A bartending robot needs 300 forearms a year to carry its wrist from the roll joint behind. With the wrist's bend axis and the middle plane as datum, the roll reducer bolts on 221 mm behind (40 mm pilot, 80 mm flange, six M3 on 72 mm), and a 42 mm wide wrist swings 120° each way, its 70 mm round foot beginning 45 mm from the axis; the wrist hangs on a bearing stub on the left, whose 26.5 mm pilot floats in a 27 mm bore until the bearing has centred it, and a plate with a 71 mm spigot on the right. The arm also houses a 40 mm square motor lying across it 138 mm behind the axis, belted on the right, lets cables in through the roll joint, carries four M8 air fittings and an M8 socket on top, and sees peaks of 34 N m in roll and 30 N m in bend, with splashes. Covers close both sides, over the belt on the right and the motor's end on the left, each held by two M3 screws and a ball stud.

Motor, air lines and most cables lie inside, so this is a hollow sand casting in A356 on two cores, with 5 mm walls above and below, milled and painted.

- The front is a fork with 45 mm between machined faces, 1.5 mm clear of the wrist on each side. The cheeks are 17.5 mm thick, enough for both bores and their threads.
- The wrist's foot is wider than the fork, so it must pass over the cheeks. Their noses have a 42 mm radius, and two scoops with floors 43 mm from the axis clear its way at the ends of travel. The floors run into the noses with a large radius, so no lip stands up.
- The rear wall is 10 mm thick for the roll reducer. Each M3 carries 34 / 0.036 / 6 = 157 N at peak, well within its friction.
- The motor plate sits in a recess 2 mm deep on the right.
- A flat pad on top gives the five M8 threads a square face.
- The motor room starts 72 mm from the axis, which leaves 4.9 mm of wall to the upper scoop. Started 2 mm further forward, it would thin that wall to 3.2 mm, too little between two sand cores that can each shift by a millimetre.
- The left opening's lower rear corner is raised to leave 3.9 mm of metal above the left cover's stud socket. With the corner 3 mm lower, only 1 mm would be left, and the stud's set screw presses that way.

The model, in CadQuery:

```python
"""Forearm. From the wrist's bend axis, x runs back, y to the right and z up. J4 is the roll joint, J5 the wrist's bend, J6 the tool's turn."""

import math
import cadquery as cq

DRAFT = math.tan(math.radians(1.3))
STOCK = 2  # left on castings where they are machined
WALL = 6  # the left wall is 2 thicker, and the front wall 4
LEAD_IN = 0.5
FIT = 0.02  # interference of a press fit, and play of a slip fit
DOWEL_D, DOWEL_LENGTH = 3, 8  # clock each reducer's flange and hub
ZERO_PIN, ZERO_DEPTH = 4, 6  # each axis is zeroed with a pin through a reamed hole in each of its links
PEG_D, PEG_LENGTH, PEG_INSET = 4, 8, 6  # the covers' pegs are steel ball studs; cone-point set screws in the rims wedge behind the balls
PITCH = {2.5: 0.45, 3: 0.5, 4: 0.7, 5: 0.8, 6: 1.0, 8: 1.25}
X, Y, Z = cq.Vector(1, 0, 0), cq.Vector(0, 1, 0), cq.Vector(0, 0, 1)


class Unit:
    """A strain-wave unit with its crossed-roller bearing. The flange stands on z = 0, the hub hangs below."""

    def __init__(self, flange_d, flange_pcd, boss_d, boss_t, count, shaft_d):
        self.flange_d = flange_d
        self.flange_pcd = flange_pcd
        self.boss_d = boss_d
        self.boss_t = boss_t
        self.count = count
        self.shaft_d = shaft_d


J4_UNIT = Unit(flange_d=80, flange_pcd=72, boss_d=40, boss_t=5, count=6, shaft_d=25)
MOTOR_FRAME = 40
LONG_SPAN = 138
SMALL_PLATE_SCREWS = [(27, 23.5), (-26, 0), (27, -23.5)]
PIPE_END_PLAY = 0.2
CLIP_WALL = 2


class Clip:
    """A cushioned P-clip. Its bore is a little smaller than the lines that it holds."""

    def __init__(self, bore, screw):
        self.reach = bore / 2 + CLIP_WALL + screw


CLAMP = Clip(12, 4)
PIGTAIL_CLAMP = Clip(5.5, 3)
J6_JUNCTION_SCREWS = [(-32, 8.5), (-24, 8.5)]
COLLAR_D = 88
ELBOW_WALL = 5  # the forearm's walls above and below, too
J4_ZERO, J4_LUG = 50, 12  # radius and width of the zeroing lugs under the collars
FOREARM_HALF, FOREARM_GAP, FOREARM_CROTCH, FOREARM_END = 40, 22.5, 62, 229
FOREARM_MIDDLE = [(0, 0, 42), (72, -237, -200), (197, -22, 24), (197, 22, 24)]
FOREARM_SIDE = [(0, 0, 42), (72, -237, -202), (185, -9, 31), (185, 10, 31)]
FOREARM_ROUND = [(0, 0), (12, 0.04), (23, 0.2), (32, 0.5), (42, 1.04)]
FOREARM_ROOM_HALF, J4_FLANGE_FACE, J4_FLANGE_WALL, J5_SEAT = 29, 221, 10, 38
FOREARM_FACED_D = 112  # the fork is machined inside as far as the wrist sweeps
COLLAR_START = 217  # the side faces end here, and leave the collar round
FOREARM_KEEL, FOREARM_KEEL_HALF = [(166, -41, 2), (182, -48, 2), (186, -41, 2)], 6
FOREARM_WINDOW = [(92, -17, 10), (188, -14, 14), (188, 18, 14), (92, 22, 10)]  # harness opening; its lower rear corner keeps clear of the peg socket
FOREARM_RECESS = [(108, -23, 7), (170, -24, 7), (170, 24, 7), (108, 23, 7)]  # for the J5 motor plate
FOREARM_COVER_SCREWS, FOREARM_PEGS = [(54, 2), (-29.5, -25)], [(185, -40)]
HUB_PLATE_D = 71
HUB_PLATE_SCREWS, HUB_PLATE_DOWEL = [(31, -26), (48, -22), (48, 22), (31, 26)], [(39.5, 24)]
J5_ZERO = (22, -24)  # in the left cheek and the wrist, in line when the wrist is bent square
J5_STUB_PCD = 35
J5_STUB_PILOT = 27
SCOOP_D, SCOOP_START, SCOOP_ANGLE = 73, 43, 121  # lets the wrist's foot swing past the cheeks
SCOOP_ROUND = 34  # leads the scoop's floor into the cheek's nose
AIR_PAD, AIR_PAD_TOP, AIR_SPOTS = (177, 42, 30), 47, [(x, y) for y in (7, -7) for x in (164, 178)]
TOOL_SOCKET_SPOT, FOREARM_CLAMP, PIGTAIL_SPOT, J6_JUNCTION_X = (191, 0), (91, -2), (72, -24), 101.5


def polar(radius, degrees):
    return radius * math.cos(math.radians(degrees)), radius * math.sin(math.radians(degrees))


def bolt_circle(pcd, count):
    return [polar(pcd / 2, 180 / count + 360 * k / count) for k in range(count)]


def rod(d, start, way, length):
    return cq.Solid.makeCylinder(d / 2, length, start, way)


def cone(d0, d1, start, way, length):
    return cq.Solid.makeCone(d0 / 2, d1 / 2, length, start, way)


def across(d, y0, y1):
    return rod(d, cq.Vector(0, y0, 0), Y, y1 - y0)


def along(d, x0, x1):
    return rod(d, cq.Vector(x0, 0, 0), X, x1 - x0)


def upright(d, z0, z1):
    return rod(d, cq.Vector(0, 0, z0), Z, z1 - z0)


def block(x0, x1, y0, y1, z0, z1):
    return cq.Solid.makeBox(abs(x1 - x0), abs(y1 - y0), abs(z1 - z0), cq.Vector(min(x0, x1), min(y0, y1), min(z0, z1)))


def outline(circles, y=0, inset=0):
    """Arcs and their tangents round the circles (x, z, radius), at y."""
    rounds = [(x, z, r - inset) for x, z, r in circles]
    pairs = list(zip(rounds, rounds[1:] + rounds[:1]))
    normals = [math.atan2(z1 - z0, x1 - x0) - math.acos((r0 - r1) / math.hypot(x1 - x0, z1 - z0)) for (x0, z0, r0), (x1, z1, r1) in pairs]
    edges = []
    for ((x, z, r), (x1, z1, r1)), a, b in zip(pairs, normals[-1:] + normals, normals):
        sweep = (b - a) % math.tau if r > 0 else -((a - b) % math.tau)
        arc = [cq.Vector(x + r * math.cos(t), y, z + r * math.sin(t)) for t in (a, a + sweep / 2, b)]
        edges.append(cq.Edge.makeThreePointArc(*arc))
        edges.append(cq.Edge.makeLine(arc[2], cq.Vector(x1 + r1 * math.cos(b), y, z1 + r1 * math.sin(b))))
    return cq.Wire.assembleEdges(edges)


def square(x, z, wide, high, r):
    return [(x + u * (wide / 2 - r), z + v * (high / 2 - r), r) for u, v in ((-1, -1), (1, -1), (1, 1), (-1, 1))]


def blend(a, b, share):
    return [tuple(u + (v - u) * share for u, v in zip(p, q)) for p, q in zip(a, b)]


def prism(circles, y0, y1):
    return cq.Solid.extrudeLinear(outline(circles, y0), [], cq.Vector(0, y1 - y0, 0))


def drafted(circles, y0, y1):
    """The outline at y1, growing by the draft toward y0."""
    return cq.Solid.makeLoft([outline(circles, y0, -DRAFT * abs(y1 - y0)), outline(circles, y1)], True)


def both_sides(half):
    return half.fuse(half.mirror("XZ"))


def flowing(middle, side, levels, seam, wall=0):
    """A link's skin, which changes from its middle outline to its side outline. With a wall: the room inside it."""
    top = levels[-1][0]
    return both_sides(cq.Solid.makeLoft([outline(blend(middle, side, share), y - wall * min(2 * y / top, 1), wall - (seam - y) * DRAFT) for y, share in levels]))


def on_rim(circles, spot):
    """The point of an outline that is nearest to a spot, and the way inward from there."""
    wire = outline(circles)
    target = cq.Vector(spot[0], 0, spot[1])
    share = min((k / 600 for k in range(600)), key=lambda s: (wire.positionAt(s) - target).Length)
    return wire.positionAt(share), wire.tangentAt(share).cross(Y)


class Holes:
    """Holes of one size: their mouths, the way into the metal, and how they are made (drill, tap, ream, mill or bore)."""

    def __init__(self, name, mouths, way, how, d, depth):
        self.name = name
        self.mouths = mouths
        self.way = way
        self.how = how
        self.d = d
        self.depth = depth


def hole_shape(holes, mouth):
    way, d, depth = holes.way, holes.d, holes.depth
    shape = [rod(d, mouth - way, way, depth + 1)]
    if holes.how == "bore":
        shape.append(cone(d + 2 * LEAD_IN, d, mouth, way, LEAD_IN))
    if holes.how in ("drill", "tap", "ream"):
        core, deep = pilot(holes)
        if core < d:
            shape.append(rod(core, mouth, way, deep))
        shape.append(cone(core, 0, mouth + way * deep, way, 0.3 * core))
    return shape


def pilot(holes):
    """Diameter and depth of the drill that comes first."""
    if holes.how == "tap":
        return holes.d - PITCH[holes.d], holes.depth + 2 * PITCH[holes.d]
    return (round(holes.d - 0.2, 1), holes.depth + 1) if holes.how == "ream" else (holes.d, holes.depth)


def drill(table):
    return cq.Workplane().newObject([shape for holes in table for mouth in holes.mouths for shape in hole_shape(holes, mouth)])


def at_x(x, spots):
    return [cq.Vector(x, u, v) for u, v in spots]


def at_y(y, spots, x=0):
    return [cq.Vector(x + u, y, v) for u, v in spots]


def at_z(z, spots):
    return [cq.Vector(u, v, z) for u, v in spots]


def turn(spots, degrees):
    c, s = polar(1, degrees)
    return [(u * c - v * s, u * s + v * c) for u, v in spots]


def peg_holes(circles, spots, seam, proud=0):
    """Sockets for the pegs of both side covers, and the set screws' holes across them; the skin stands proud of the seam there."""
    rims, table = [on_rim(circles, spot) for spot in spots], []
    for side in (-1, 1):
        table.append(Holes("Peg sockets", [p + way * PEG_INSET + Y * (side * seam) for p, way in rims], Y * -side, "drill", PEG_D + 0.2, PEG_LENGTH + 1))
        table += [Holes("Peg set screw", [p - way * proud + Y * (side * (seam - PEG_LENGTH / 2))], way, "tap", 3, proud + PEG_INSET - 1) for p, way in rims]
    return table


def zero_holes(name, mouths, way, depth=ZERO_DEPTH):
    return Holes(name, mouths, way, "ream", ZERO_PIN + FIT, depth)


def flange_spots(unit):
    return bolt_circle(unit.flange_pcd, unit.count)


def flange_dowel(unit):
    return [(unit.flange_pcd / 2, 0)]


def about(spot, spots):
    return [(spot[0] + u, spot[1] + v) for u, v in spots]


def clip_screw(clip, spot, lean):
    """The screw of a clip whose loop lies at a spot (x, z), with its tab at an angle."""
    return about(spot, [polar(clip.reach, lean)])


FOREARM_HOLES = [
    Holes("Hub plate seat", at_y(FOREARM_HALF, [(0, 0)]), Y * -1, "bore", HUB_PLATE_D, FOREARM_HALF - FOREARM_GAP + STOCK + 1),
    Holes("Hub plate screws", at_y(FOREARM_HALF, HUB_PLATE_SCREWS), Y * -1, "tap", 4, 9.5),
    Holes("Hub plate dowel", at_y(FOREARM_HALF, HUB_PLATE_DOWEL), Y * -1, "ream", DOWEL_D - FIT, DOWEL_LENGTH / 2 + 1),
    zero_holes("J5 zeroing hole", at_y(-FOREARM_HALF, [J5_ZERO]), Y, FOREARM_HALF - FOREARM_GAP + 0.5),
    Holes("Motor plate screws", at_y(J5_SEAT, turn(SMALL_PLATE_SCREWS, 180), x=LONG_SPAN), Y * -1, "tap", 3, J5_SEAT - FOREARM_ROOM_HALF + 1.5),
    Holes("Stub seat", at_y(-FOREARM_HALF, [(0, 0)]), Y, "bore", J5_STUB_PILOT, FOREARM_HALF - FOREARM_GAP + STOCK + 1),
    Holes("Stub screws", at_y(-FOREARM_HALF, bolt_circle(J5_STUB_PCD, 3)), Y, "tap", 3, 8),
    *[Holes("Cover screws", at_y(side * FOREARM_HALF, FOREARM_COVER_SCREWS), Y * -side, "tap", 3, 8) for side in (-1, 1)],
    Holes("Link bracket and pigtail clamp screws", at_y(-FOREARM_HALF, clip_screw(PIGTAIL_CLAMP, PIGTAIL_SPOT, 90) + about((J6_JUNCTION_X, 0), J6_JUNCTION_SCREWS)), Y, "tap", 3, WALL + 3.5),
    Holes("Cable clamp screw", at_y(FOREARM_HALF, clip_screw(CLAMP, FOREARM_CLAMP, 0)), Y * -1, "tap", 4, FOREARM_HALF - FOREARM_ROOM_HALF + 1.5),
    Holes("Flange recess", at_x(FOREARM_END, [(0, 0)]), X * -1, "mill", J4_UNIT.flange_d + 1, FOREARM_END - J4_FLANGE_FACE),
    Holes("J4 pilot", at_x(J4_FLANGE_FACE, [(0, 0)]), X * -1, "bore", J4_UNIT.boss_d + FIT, J4_UNIT.boss_t + PIPE_END_PLAY),
    Holes("Cable way", at_x(J4_FLANGE_FACE - J4_UNIT.boss_t - PIPE_END_PLAY, [(0, 0)]), X * -1, "mill", J4_UNIT.shaft_d, J4_FLANGE_WALL - J4_UNIT.boss_t + 1),
    Holes("J4 screws", at_x(J4_FLANGE_FACE, turn(flange_spots(J4_UNIT), 90)), X * -1, "tap", 3, J4_FLANGE_WALL + 1.5),
    Holes("J4 dowel", at_x(J4_FLANGE_FACE, turn(flange_dowel(J4_UNIT), 90)), X * -1, "ream", DOWEL_D + FIT, DOWEL_LENGTH / 2 + 1),
    zero_holes("J4 zeroing hole", at_x(FOREARM_END, [(0, -J4_ZERO)]), X * -1, J4_LUG),
    Holes("Air fittings", at_z(AIR_PAD_TOP, AIR_SPOTS + [TOOL_SOCKET_SPOT]), Z * -1, "tap", 8, 12),
    *peg_holes(FOREARM_SIDE, FOREARM_PEGS, FOREARM_HALF, proud=2),
]
J5_WINDOW = square(LONG_SPAN, 0, MOTOR_FRAME + 4, MOTOR_FRAME + 4, 5)


def forearm_outside():
    x, long, wide = AIR_PAD
    pad = both_sides(drafted(square(x, AIR_PAD_TOP - 6, long, 12 + 2 * STOCK, 2), 0, wide / 2))
    lug = both_sides(drafted(square(FOREARM_END - 3, 3 - J4_ZERO, 14, J4_LUG + 6, 2), 0, J4_LUG / 2))
    keel = both_sides(drafted(FOREARM_KEEL, 0, FOREARM_KEEL_HALF))
    return flowing(FOREARM_MIDDLE, FOREARM_SIDE, FOREARM_ROUND, FOREARM_HALF).fuse(pad, lug, keel, along(COLLAR_D, FOREARM_END - 17, FOREARM_END + STOCK + 2))


def scoop():
    """The room for the wrist's foot over the cheeks. Its floor is rounded toward the nose, so no lip stands in the foot's way."""
    lean, top = SCOOP_ANGLE - 90, SCOOP_START + 30
    end = upright(SCOOP_D, SCOOP_START, top).intersect(block(0, SCOOP_D, -SCOOP_D, SCOOP_D, 0, top))
    pivot = SCOOP_START - SCOOP_ROUND
    lead = (
        cq.Workplane("YZ")
        .moveTo(0, (SCOOP_START + top) / 2)
        .rect(SCOOP_D, top - SCOOP_START)
        .revolve(lean, (0, pivot, 0), (-1, pivot, 0))
    )
    return end.fuse(lead.val()).rotate(cq.Vector(0, 0, 0), Y, lean)


def forearm_cores():
    """The motor room with its three prints, and the fork with its scoops and the right cheek's bore."""
    out = FOREARM_HALF + 18
    room = flowing(FOREARM_MIDDLE, FOREARM_SIDE, FOREARM_ROUND, FOREARM_HALF, ELBOW_WALL)
    room = room.intersect(block(FOREARM_CROTCH + WALL + 4, J4_FLANGE_FACE - J4_FLANGE_WALL, -FOREARM_HALF + WALL + 2, FOREARM_ROOM_HALF, -60, 60))
    prints = [
        prism(FOREARM_WINDOW, -out, -20),
        prism(J5_WINDOW, 20, out),
        along(J4_UNIT.shaft_d - 2 * STOCK, 200, FOREARM_END + 22),
        along(J4_UNIT.boss_d - 2 * STOCK, J4_FLANGE_FACE - J4_UNIT.boss_t + STOCK, FOREARM_END + 22),
        along(J4_UNIT.flange_d - 3, J4_FLANGE_FACE + STOCK, FOREARM_END + 22),
    ]
    gap = block(-60, FOREARM_CROTCH, STOCK - FOREARM_GAP, FOREARM_GAP - STOCK, -62, 62)
    gap = cq.Workplane(obj=gap).edges("|Z and >X").fillet(6).val()
    scoops = [scoop(), scoop().mirror("XY")]
    return room.fuse(*prints), gap.fuse(*scoops, across(HUB_PLATE_D - 2 * STOCK, 0, out))


motor_room, fork = forearm_cores()

result = (
    cq.Workplane(obj=forearm_outside())
    .cut(motor_room)
    .cut(fork)
    .cut(across(FOREARM_FACED_D, -FOREARM_GAP, FOREARM_GAP))
    .cut(block(FOREARM_END, 250, -60, 60, -60, 60))
    .cut(block(-60, COLLAR_START, -FOREARM_HALF, -60, -60, 60))
    .cut(block(-60, COLLAR_START, FOREARM_HALF, 60, -60, 60))
    .cut(block(AIR_PAD[0] - 30, AIR_PAD[0] + 30, -22, 22, AIR_PAD_TOP, 60))
    .cut(prism(FOREARM_RECESS, J5_SEAT, FOREARM_HALF + 1))
    .cut(drill(FOREARM_HOLES))
)
```
